- Completes the inward rim along one side of a sheet-steel lid, open below. Two per lid, 400 a year.
- Datum: the lid's outer side face and its lower edge.
- The side wall is 1.2 thick. The lid is 540 long.
- Rims at front and rear already reach 34 in from the outer faces, leaving 472 between them. This part continues them flush, to the same width.
- A foam strip is glued below, from 4 to 34 mm in.
- The lid must not twist when pulled at its front with 90 N.
- It is joined permanently before the lid is painted.

The rim has to be flat, flush and tied to three neighbours, so I use a small steel angle of the same 1.2 mm sheet as the wall. It is laser cut, bent once and welded in.

- The flat leg starts at the wall's inner face and reaches 34 mm in, so it is 32.8 mm wide and gives the foam its full bed.
- The upright leg is 8 mm high. It lies against the wall and gives the welds a lap.
- The length is 471.4 mm, which leaves 0.3 mm at each end. The angle drops in without filing, and the gap is small enough to weld shut. Joined there, the four rims make a closed ring that resists twisting.

The inside bend radius is one sheet thickness.

The model, in CadQuery:

```python
"""Rim angle."""

import cadquery as cq

D = 540
T = 1.2  # steel sheet, bent at an inside radius of T
SEAM = 0.3
ANGLE_LEG = 8
RIM = 34
flange = RIM
depth = D

angle = (
    cq.Workplane("XZ")
    .moveTo(flange, 0)
    .lineTo(3 * T, 0)
    .tangentArcPoint((T, 2 * T), relative=False)
    .lineTo(T, ANGLE_LEG)
    .lineTo(2 * T, ANGLE_LEG)
    .lineTo(2 * T, 2 * T)
    .tangentArcPoint((3 * T, T), relative=False)
    .lineTo(flange, T)
    .close()
    .extrude(depth / 2 - flange - SEAM, both=True)
)

result = angle
```
